- Outer half of a toy robot's left boot, foot and shin in one, which hides a wheeled drive.
- Datum: floor under the knee, in the boot's middle plane; x outward, y back, z up, in mm.
- Inner half at x = 0: sockets 4.45 wide and 1 deep with screw holes at (y, z) = (-43, 8.4), (-17, 52.4), (18.2, 39) and (0, 64.5). All but the knee's, sockets and screw holes alike, are slots that point at the knee, 0.4 longer than wide. Two 2.3 pegs reach x = 5 at (-9.2, 10) and (25, 25.6); they carry the gearcase by lugs that reach x = 1.5.
- Gearcase: to x = 12.8, y = -6.2 to 33.8, and from z = 1 up to 53 with its motor.
- Tyre: 22.7 across at (23.5, 11), out to x = 17.2. Roller: 12 across, to x = 8, on a 2 mm pin 40 long at (-26, 6).
- Knee at (0, 64.5): thigh of 15 radius to x = 9, turning on a boss in a 7.8 hole; 2 mm pins to x = 14 at y = -7.5 and 8.5; a cap with a 4.2 peg outside.
- Loads: 55 N down at the knee, 30 N back on the toe.
- 100,000 a year.

Foot and shin need no joint between them, so I mould them as one white ABS shell with 1.6 mm walls. It opens toward the middle plane, and the drive can be laid in from the side.

Four 4.3 mm bosses with blind screw holes pass the plane by 1 mm into the inner half's sockets. The outside shows no screws.

Two halves this long won't shrink quite alike. The knee has to be exact, so I let the error run away from it: the holes for the two pegs are slots that point at the knee, 0.4 mm longer than wide.

The tyre turns in a round well that clears it by at least 0.6 mm. Openings in the sole let tyre, gearcase and roller through, and their edges lean 3° where the mould's halves shut on each other. The sole itself stands at z = 2.

The knee's recess leaves the thigh 0.4 mm at its side. Ribs tie the pin bosses and the peg bosses to the wall.

The model, in build123d:

```python
"""Boot left outer."""

import math
from functools import cache
from build123d import *

KNEE_Z = 64.5
HIP_Z = 93
WALL = 1.6
DRAFT = 1
CORE_DRAFT = 0.6
SHUT_OFF = 3  # the lean of a window's edges, along which the halves of a mould shut
COVE, ROOT = WALL / 2, 0.3  # radii where walls meet inside, and at the foot of a rib or pin
PLAY = 0.2  # running fits
GAP = 0.15  # between pieces that lie still
LIGHT_GRIP = 0.03  # press fit of steel pins; the crests of their fine knurl add 0.05, but pins are drawn smooth
LEAD_IN = 0.3  # at the mouth of a bore
GROOVE = 0.5  # behind the toe cap
SKIRT = 1.6  # a skin runs this far past its seam before it is trimmed
TONGUE_R = 15
TONGUE_W = 9
FOOT_RIM = [(0, -49.5), (10, -47.8), (18.5, -41.5), (24, -31), (26, -17), (26, 0), (25.6, 16), (24, 28), (19, 37), (10, 40.6), (0, 41.3)]
SOLE_Z, WELT_Z, WELT = 2, 13.6, 1.3
INSTEP = dict(pole=(0, -2), crown=37, full=(2.3, 2.5, 2.35))
TOE_CAP = [(-55, 10), (-55, 24.8), (-29, 23.3), (-15, 18), (23, 16), (31, 25), (45, 26), (45, 10)]
SHIN_W, SHIN_TOP, SHIN_FRONT = 18, 58.5, -21.5
SHIN_BACK = [(29, 12), (25, 33), (18.5, 49), (16.5, SHIN_TOP)]
EAR_R = 11
SHIN_PLATE = [(9.3, 30), (9.3, 52), (12.6, 52), (12.6, 57.8)]
ANKLE_Z, ANKLE_R, ANKLE_W = 34, 11, 23
KNEE_W, KNEE_FACE_R = 21.5, 8.3
PILOT = 1.8  # at its mouth
CLEAR = 2.4
BOSS = 4.3
WELL = 4.8
WELL_BOSS = 7.4
FLOOR = 1.5  # under a screw's head
SPIGOT = 1  # a limb's bosses enter the wells of its other half
TOE_SCREW, SHIN_SCREW, CALF_SCREW = (-43, 8.4), (-17, 52.4), (18.2, 39)
BOOT_SCREWS = [TOE_SCREW, SHIN_SCREW, CALF_SCREW, (0, KNEE_Z)]
SHRINK_ROOM = 0.4  # a boot's halves are located at the knee; their other fits are slots that point there, this much longer than wide
MODULE = 0.5
PINION, WHEEL = 8, 32  # teeth of all three stages, 64 : 1
CENTRES = MODULE * (PINION + WHEEL) / 2 - PLAY / 2  # the teeth push the gears apart by the play of their bores
SHAFT = 2
TYRE_D = 22
TYRE_W = 4
TYRE_X = 13.2
TYRE_STRETCH = 0.8
TYRE_ROOM = 0.6  # between boot and stretched tyre, for the play of axle and gearcase
CROWN_AT = (4.2, 12.5)
CLUSTER_SLANT = 8
CLUSTER_AT = (CROWN_AT[0] + CENTRES * math.cos(math.radians(CLUSTER_SLANT)), CROWN_AT[1] + CENTRES * math.sin(math.radians(CLUSTER_SLANT)))
AXLE_SLANT = math.degrees(math.asin((TYRE_D / 2 - CLUSTER_AT[1]) / CENTRES))
AXLE_AT = (CLUSTER_AT[0] + CENTRES * math.cos(math.radians(AXLE_SLANT)), TYRE_D / 2)
MOTOR_Z = 25
CASE_WALL, CASE_W = 1.2, 12.8
CASE_BOX = [(-6.2, 2), (15, 1), (33.8, 1), (33.8, 19), (23, MOTOR_Z - 1.3), (-6.2, MOTOR_Z - 0.6)]
CASE_PEGS = [(-9.2, 10), (25, 25.6)]
PEG = 2.4
ROLLER_D, ROLLER_W, ROLLER_Y, ROLLER_PIN = 12, 16, -26, 40
LINK_YS = (-7.5, 8.5)  # a link before and one behind each thigh's axes keep the torso upright
LINK_SLEEVE = 4.6
KNEE_PIN_L = 28
FAR = 120


def rise(angle):
    return math.tan(math.radians(angle))


def spot(axis, u, v, h):
    """The point h along the axis; u and v are the two other coordinates, in the order x, y, z."""
    return Vector(*{"x": (h, u, v), "y": (u, h, v), "z": (u, v, h)}[axis])


def both_sides(half):
    """A closed outline from its half at +u."""
    return [*half, *((-u, v) for u, v in half[-2:0:-1])]


def inset(points, by):
    """A polygon with every side moved inward."""
    turn = math.copysign(1, sum(a[0] * b[1] - a[1] * b[0] for a, b in zip(points, points[1:] + points[:1])))
    moved = []
    for before, here, after in zip(points[-1:] + points[:-1], points, points[1:] + points[:1]):
        a, b = (Vector(*here) - Vector(*before)).normalized(), (Vector(*after) - Vector(*here)).normalized()
        step = (a + b) * (turn * by / (1 + a.dot(b)))
        moved.append((here[0] - step.Y, here[1] + step.X))
    return moved


def evenly(rim, by=0.0, count=40):
    """Points at even steps on the smooth curve through a rim, moved inward."""
    curve = Edge.make_spline([Vector(*p) for p in rim], periodic=True)
    return inset([tuple(curve.position_at(k / count))[:2] for k in range(count)], by)


def ring(points):
    return Wire([Edge.make_spline(points, periodic=True, parameters=list(range(len(points) + 1)))])


def dome(axis, rim, seam, pole, crown, full, wall=0.0, count=40):
    """Half a sculpted body, lofted along the axis from its rim on the seam to its crown over the pole.
    seam: its place at v = 0 and its lean. full: how square it is sideways, upward and downward (2 is an ellipse).
    With wall: the room inside. Every section lies within the one before, so it has draft all over."""
    points, way = evenly(rim, wall, count), math.copysign(1, crown - seam[0])
    crown -= way * wall
    depth, mean = abs(crown - seam[0] - seam[1] * pole[1]), sum(full) / 3
    levels = [-(SKIRT + 0.3 * wall) / depth, *(1 - (1 - t) ** mean for t in (0.04, 0.1, 0.17, 0.25, 0.34, 0.44, 0.55, 0.66, 0.77, 0.87, 0.95))]
    with BuildPart() as body:
        sections = []
        for g in levels:
            section = []
            for u, v in points:
                du, dv = u - pole[0], v - pole[1]
                reach = math.hypot(du, dv)
                n = full[0] + ((full[1] if dv > 0 else full[2]) - full[0]) * (dv / reach) ** 2
                size = (1 - max(g, 0) ** n) ** (1 / n) * (1 - g * depth * rise(2 * DRAFT) / reach)
                v = pole[1] + dv * size
                section.append(spot(axis, pole[0] + du * size, v, (seam[0] + seam[1] * v) * (1 - g) + crown * g))
            sections.append(Face(ring(section)))
        loft(sections)
    return body.part


def prism(axis, points, start, end, draft=0.0, radius=0.0):
    """A polygon drawn out along the axis; it narrows from start to end by the draft. radius rounds its corners."""
    with BuildPart() as body:
        with BuildSketch(Plane(spot(axis, 0, 0, start), spot(axis, 1, 0, 0), spot(axis, 0, 0, -1 if axis == "y" else 1))) as outline:
            Polygon(*points, align=None)
            if radius:
                fillet(outline.vertices(), radius)
        face = outline.sketch.face()
        if face.normal_at().dot(spot(axis, 0, 0, end - start)) < 0:
            face = -face
        extrude(face, abs(end - start), taper=draft)
    return body.part


def slab(axis, us, vs, start, end, draft=0.0, radius=0.0):
    return prism(axis, [(us[0], vs[0]), (us[1], vs[0]), (us[1], vs[1]), (us[0], vs[1])], start, end, draft, radius)


def turned(axis, at, profile):
    """A round body about a line along the axis; profile: (radius, place) from one end to the other."""
    u, v = at
    corners = [spot(axis, u, v, profile[0][1]), *(spot(axis, u + 0.6 * r, v + 0.8 * r, h) for r, h in profile if r), spot(axis, u, v, profile[-1][1])]
    with BuildPart() as body:
        revolve(Face(Wire.make_polygon(corners)), Axis(corners[0], spot(axis, 0, 0, 1)))
    return body.part


def post(axis, at, d, tip, root, draft=CORE_DRAFT):
    """A boss, peg or core pin: d across at its tip, and wider toward its root."""
    return turned(axis, at, [(d / 2, tip), (d / 2 + abs(root - tip) * rise(draft), root)])


def peg(axis, at, d, tip, root):
    """A post with a lead-in at its tip."""
    lead = tip + math.copysign(0.4, root - tip)
    return turned(axis, at, [(d / 2 - 0.35, tip), (d / 2 + 0.4 * rise(CORE_DRAFT), lead), (d / 2 + abs(root - tip) * rise(CORE_DRAFT), root)])


def beyond(axis, seam, way, shift=0.0):
    """All that lies on one side of a seam."""
    corners = [spot(axis, u, v, seam[0] + seam[1] * v + shift) for u, v in ((-FAR, -FAR), (FAR, -FAR), (FAR, FAR), (-FAR, FAR))]
    return Solid.extrude(Face(Wire.make_polygon(corners)), spot(axis, 0, 0, way * FAR))


def bore(axis, at, d, mouth, floor):
    """A hole for a steel pin, with its lead-in."""
    way = math.copysign(1, floor - mouth)
    return turned(axis, at, [(d / 2 + LEAD_IN + 0.05, mouth - way * 0.05), (d / 2, mouth + way * LEAD_IN), (d / 2, floor)])


def pilot(axis, at, mouth, floor):
    """The cored hole for a tapping screw, with its lead-in."""
    way = math.copysign(1, floor - mouth)
    return turned(axis, at, [(CLEAR / 2, mouth - way * 0.05), (PILOT / 2, mouth + way * 0.4), (PILOT / 2 - abs(floor - mouth) * rise(CORE_DRAFT), floor)])


def well(axis, at, meet, out, socket=2.0):
    """The well for a screw's head, its hole, and the socket for the boss of the other half."""
    way = math.copysign(1, out - meet)
    seat = meet + way * FLOOR
    mouth = [(BOSS / 2 + 0.15, meet - way * socket), (BOSS / 2 + 0.08, meet), (CLEAR / 2, meet)] if socket else [(CLEAR / 2, meet - way)]
    return turned(axis, at, [*mouth, (CLEAR / 2, seat), (WELL / 2, seat), (WELL / 2 + abs(out - seat) * rise(CORE_DRAFT), out)])


def half_shell(skin, room, trim, pads=(), bosses=(), holes=()):
    """A moulded half: its skin less the room inside and all that lies past the seam. Pads end at the seam; bosses may pass it."""
    with BuildPart() as hollow:
        add(room)
        if pads:
            add(pads, mode=Mode.SUBTRACT)
        add(trim)
        if bosses:
            add(bosses, mode=Mode.SUBTRACT)
    with BuildPart() as shell:
        add(skin)
        add(hollow.part, mode=Mode.SUBTRACT)
        for group in holes:
            add(group, mode=Mode.SUBTRACT)
    return shell.part


def foot_rim(first):
    """The sole's outline, begun at a point on the side that is trimmed off."""
    points = both_sides(FOOT_RIM)
    return points[-first:] + points[:-first]


def shin_body(wall):
    """The shin with its ear for the knee."""
    with BuildPart() as body:
        with BuildSketch(Plane.YZ.offset(-SKIRT)):
            Polygon(*inset([(SHIN_FRONT - 2, SHIN_BACK[0][1]), *SHIN_BACK, (SHIN_FRONT - 2, SHIN_TOP)], wall), align=None)
            with Locations((0, KNEE_Z)):
                Circle(EAR_R + 0.3 - wall)
        extrude(amount=SHIN_W + SKIRT - wall, taper=DRAFT)
        if wall == WALL:
            fillet(body.faces().sort_by(Axis.X)[-1].edges(), COVE)
        with BuildSketch(Plane.XY.offset(SOLE_Z)) as plan:
            Polygon(*inset([(-4, SHIN_FRONT - 0.3), (SHIN_W + 0.2, SHIN_FRONT + 1.6), (SHIN_W + 0.2, 40), (-4, 40)], wall), align=None)
            fillet(plan.vertices().group_by(Axis.X)[-1].sort_by(Axis.Y)[0], 4.5 - wall)
        extrude(amount=HIP_Z, mode=Mode.INTERSECT)
    return body.part


@cache
def boot_body(wall=0.0):
    """Half a boot toward +x: welt, instep, toe cap and shin."""
    with BuildPart() as welt:
        rows = [(SOLE_Z - 1, wall), (WELT_Z - 1 - wall, wall), (WELT_Z + 0.6 - wall / 2, wall + WELT + 1.2)]
        loft([Face(ring([Vector(x, y, z) for x, y in evenly(foot_rim(3), by, 40)])) for z, by in rows], ruled=True)
    instep = dict(axis="z", seam=(WELT_Z - 1.5, 0), count=36, **INSTEP)
    with BuildPart() as body:
        add(dome(rim=foot_rim(5), wall=wall + WELT + GROOVE, **instep))
        if not wall:
            add(dome(rim=foot_rim(7), wall=WELT - 0.2, **instep) & prism("x", TOE_CAP, -3, 30, DRAFT))
        add(welt.part)
        add(shin_body(wall))
        add(prism("y", [(-30, -5), (30, -5), (30, SOLE_Z + wall + 30 * rise(DRAFT)), (-30, SOLE_Z + wall - 30 * rise(DRAFT))], -60, 60), mode=Mode.SUBTRACT)
        if wall == WALL:
            fillet(body.faces().sort_by(Axis.Z)[0].edges(), COVE)
        if not wall:
            add(shin_plate())
        add(turned("x", (0, ANKLE_Z), [(ANKLE_R - wall, SHIN_W - 3), (ANKLE_R - wall - 0.4, ANKLE_W - 2.4 - wall / 2), (ANKLE_R - wall - 2.6, ANKLE_W - wall)]))
    return body.part


def shin_plate():
    with BuildPart() as plate:
        add(prism("y", [(-SKIRT, SHIN_PLATE[0][1]), *SHIN_PLATE, (-SKIRT, SHIN_PLATE[-1][1] + 0.2)], SHIN_FRONT + 2, SHIN_FRONT - 3))
        add(prism("z", [(-4, SHIN_FRONT - 1.5), (20, SHIN_FRONT + 0.3), (20, -30), (-4, -30)], 20, 70), mode=Mode.SUBTRACT)
    return plate.part


def wheel_well():
    """Follows the tyre as it sits stretched on its rim."""
    with BuildPart() as room:
        add(post("x", AXLE_AT, TYRE_D + TYRE_STRETCH + 2 * TYRE_ROOM, TYRE_X + TYRE_W + TYRE_ROOM, -2, DRAFT))
        fillet(room.faces().sort_by(Axis.X)[-1].edges(), COVE + TYRE_ROOM)
    return room.part


def boot_openings():
    """For the tongue of the thigh, the gearcase, the wheels and the roller."""
    front, back = CASE_BOX[0][0] - GAP, CASE_BOX[2][0] + GAP
    return [
        post("x", (0, KNEE_Z), 2 * TONGUE_R + 0.7, TONGUE_W + 0.4, -3, SHUT_OFF),
        slab("x", (front, back), (-2, 4.7), CASE_W + 0.3, -3, -SHUT_OFF),
        slab("x", (AXLE_AT[0] - 9.3, AXLE_AT[0] + 9.3), (-1.5, 4.2), TYRE_X + TYRE_W + 0.7, -2.5, -SHUT_OFF),
        wheel_well(),
        slab("x", (ROLLER_Y - 6.8, ROLLER_Y + 6.8), (-2, 4), ROLLER_W / 2 + 0.3, -3, -SHUT_OFF),
    ]


def knee_slot(at, wide, tip, root, draft=CORE_DRAFT):
    """An oblong hole or boss that points at the knee: it holds the halves in line, and lets them shrink unequally."""
    with BuildPart() as slot:
        with BuildSketch(Plane.YZ.offset(tip)):
            with Locations(at):
                SlotOverall(wide + SHRINK_ROOM, wide, rotation=math.degrees(math.atan2(KNEE_Z - at[1], -at[0])))
        extrude(amount=root - tip, taper=-draft)
    return slot.part


def sole_rib_feet(half):
    """Where the rib under the gearcase's front peg stands on the sole."""
    y, floor = CASE_PEGS[0][0], SOLE_Z + WALL
    return half.edges().filter_by_position(Axis.Y, y - WALL, y + WALL).filter_by_position(Axis.Z, floor, floor + 2 * ROOT).sort_by(SortBy.LENGTH)[-2:]


@cache
def boot_half(side):
    knee, roller, out = (0, KNEE_Z), (ROLLER_Y, ROLLER_D / 2), FOOT_RIM[5][0] + 2
    links, ear = [(y, KNEE_Z) for y in LINK_YS], TONGUE_W + 0.6
    lug = CASE_WALL + 0.3 + GAP
    with BuildPart() as skin:
        add(boot_body())
        if side < 0:
            add(turned("x", knee, [(EAR_R - 0.3, SHIN_W - 0.5), (KNEE_FACE_R, KNEE_W)]))
    with BuildPart() as room:
        add(boot_body(WALL))
        if side < 0:
            add(turned("x", knee, [(EAR_R - 2, SHIN_W - 2), (KNEE_FACE_R - 0.9, KNEE_W - WALL)]))
        add(boot_openings())
    pads = [*(post("x", at, LINK_SLEEVE, ear, out) for at in links), post("x", roller, 5, ROLLER_W / 2 + 0.4, out)]
    pads += [post("x", at, BOSS, lug, out) if side < 0 else knee_slot(at, BOSS, lug, out) for at in CASE_PEGS]
    pads.append(slab("x", (ROLLER_Y - 1.7, ROLLER_Y + 1.7), (1, ROLLER_D / 2), out, ROLLER_W / 2 + 0.6, CORE_DRAFT))
    pads.append(slab("x", LINK_YS, (KNEE_Z - 1, KNEE_Z + 1), out, ear + 0.2, CORE_DRAFT))
    pads += [slab("x", (y - 1, y + 1), sorted((z, to)), out, lug + 0.3, CORE_DRAFT) for (y, z), to in zip(CASE_PEGS, (1, ANKLE_Z))]
    holes = [bore("x", at, SHAFT + (-LIGHT_GRIP if side < 0 else 0.05), ear, KNEE_PIN_L / 2 + (0 if side < 0 else 0.3)) for at in links]
    holes.append(post("x", roller, SHAFT + PLAY / 2, ROLLER_PIN / 2 + 0.3, ROLLER_W / 2))
    marks = [turned("x", (0, ANKLE_Z), [(6.2, ANKLE_W + 1), (5.8, ANKLE_W - 0.4)]) - turned("x", (0, ANKLE_Z), [(4.8, ANKLE_W + 2), (5.3, ANKLE_W - 1)])]
    if side < 0:
        pads += [post("x", at, WELL_BOSS, -3, out) for at in BOOT_SCREWS]
        pads += [slab("x", (y - 1.5, y + 1.5), zs, out, -3, CORE_DRAFT) for y, zs in ((TOE_SCREW[0], (1, TOE_SCREW[1])), (SHIN_SCREW[0], (SHIN_SCREW[1], SHIN_TOP + 1)))]
        holes += [well("x", at, SPIGOT, out, 2 if at == knee else 0) for at in BOOT_SCREWS]
        sockets = [knee_slot(at, BOSS + GAP, SPIGOT, -1, 2 * DRAFT) + knee_slot(at, CLEAR + 0.02, 0, SPIGOT + FLOOR + 1, 0) for at in BOOT_SCREWS if at != knee]
        marks.append(turned("x", knee, [(5.6, KNEE_W + 1), (5.2, KNEE_W - 0.4)]))
        with BuildPart() as half:
            add(half_shell(skin.part, room.part, beyond("x", (0, 0), -1), pads, holes=[sockets, holes, marks]))
            add([peg("x", at, PEG - 0.12, -5, lug + 1) for at in CASE_PEGS])
            fillet(sole_rib_feet(half), ROOT)
            fillet(half.edges().filter_by_position(Axis.X, KNEE_W - WALL - 0.05, KNEE_W - WALL + 0.05).filter_by_position(Axis.Z, KNEE_Z - KNEE_FACE_R, KNEE_Z + KNEE_FACE_R), ROOT)
        return half.part
    pads += [post("x", knee, WELL_BOSS, -3, out), slab("x", (CALF_SCREW[0], CALF_SCREW[0] + 8), (CALF_SCREW[1] - 1.6, CALF_SCREW[1] + 1.6), out, -0.5, CORE_DRAFT)]
    bosses = [post("x", at, BOSS, -SPIGOT, 1 if at == knee else out) for at in BOOT_SCREWS]
    holes += [pilot("x", at, -SPIGOT, deep) for at, deep in zip(BOOT_SCREWS, (9, 9, 9, 7.5))] + [post("x", knee, BOSS - 0.1, TONGUE_W, out)]
    holes += [knee_slot(at, PEG - 0.05, 8, 0) for at in CASE_PEGS]
    with BuildPart() as half:
        add(half_shell(skin.part, room.part, beyond("x", (0, 0), -1), pads, bosses, [holes, marks]))
        fillet(sole_rib_feet(half), ROOT)
    return half.part


result = boot_half(1)
```
